Behind a mains power board runs an earthed steel wall, and the bare solder ends come within 4.5 mm of it. An insulating layer on the wall must keep them apart if the board bends in a knock; 20,000 a year, in air up to 60 °C.

Positions are (height, depth) in mm from the module's lower front edge. The wall is flat from height 19 to 238, and the rear plate's flange begins at depth 359. The flange is bare earthed steel too, and its face stands 1.7 mm nearer the board than the wall. Bare copper bars of the 48 V output, which must not touch the steel either, lie under the board at heights 23 to 160 and come within 5 mm of the wall; at heights 35 to 120 they reach back to depth 361. The board covers heights 22 to 235 and depths 58 to 362. Steel standoffs of 4.2 mm diameter rise from the wall at (27, 63), (168, 63), (231, 96.5), (110, 128), (168.5, 135), (231, 135), (46, 192), (150, 212), (231, 209), (94, 262), (166, 258), (79, 325), (27, 352), (126, 352), (154, 352), (163, 352) and (225, 352). Screw heads under the board leave 2.6 mm to the wall.

Flame-retardant polycarbonate film, 0.5 mm thick and self-adhesive, insulates the wall and still leaves 2.1 mm under the screw heads. It needs no fixings of its own. A steel-rule die cuts the outline and all the holes in one stroke.

The film measures 216 x 302.5 mm. It reaches 1.5 mm past the board at top and bottom and 2 mm in front, and stays on the flat of the wall, clear of its bends. At the rear it ends 0.5 mm before the plate's flange, so it can't be trapped there; the last 3.5 mm of the board stays uncovered. There this film alone falls short: the copper bars run 2.5 mm past it, and only 3.3 mm of air parts them from the bare flange if the board bends. So the rear plate's designer is asked for a strip of the same film, 95 x 8 mm, on the flange's face toward the board, over heights 30 to 125 and depths 357 to 365. It is stuck on before the plate goes in. It reaches 5 mm past the bars at top and bottom, 4 mm behind them and 2 mm in front of the flange's edge, and leaves 2.8 mm of air under them.

The seventeen holes are 5 mm wide. That leaves 0.4 mm round each standoff, enough to lay the film by hand while baring little steel. The corners have a 3 mm radius, so they are less likely to lift.

The model, in OpenSCAD:

```openscad
// Case liner. Insulating film, laid out like the power board.

$fn = 96;

T = 1;
CASE_BOTTOM = 17;
CASE_TOP = 240;
FLOOR = CASE_BOTTOM + T;
ROOF = CASE_TOP - T;
REAR_FLANGE = 359;
BOARD_Y = [58, 362];
BOARD_HOLES = [
    [27, 63], [168, 63], [231, 96.5], [110, 128], [168.5, 135],
    [231, 135], [46, 192], [150, 212], [231, 209], [94, 262],
    [166, 258], [79, 325], [27, 352]
];
LINER_T = 0.5;
LINER_EDGES = [FLOOR + 2.5, ROOF - 2.5, BOARD_Y[0] - 2, REAR_FLANGE - 0.5];
PLUG_Y = 352;
PLUG_EAR = 5;
AC_PLUG = 194;
AC_W = 52;
SIGNAL_PLUG = 140;
SIGNAL_W = 18;
PLUGS = [[AC_PLUG, AC_W], [SIGNAL_PLUG, SIGNAL_W]];
PLUG_HOLES = [
    for (plug = PLUGS, side = [-1, 1])
        [plug[0] + side * (plug[1] / 2 + PLUG_EAR), PLUG_Y]
];
STANDOFFS = concat(BOARD_HOLES, PLUG_HOLES);

x0 = LINER_EDGES[0];
x1 = LINER_EDGES[1];
y0 = LINER_EDGES[2];
y1 = LINER_EDGES[3];

module liner() {
    offset(r = 3) offset(delta = -3)
        translate([x0, y0])
            square([x1 - x0, y1 - y0]);
}

module holes() {
    for (p = STANDOFFS)
        translate(p)
            circle(r = 2.5);
}

linear_extrude(height = LINER_T)
    difference() {
        liner();
        holes();
    }
```
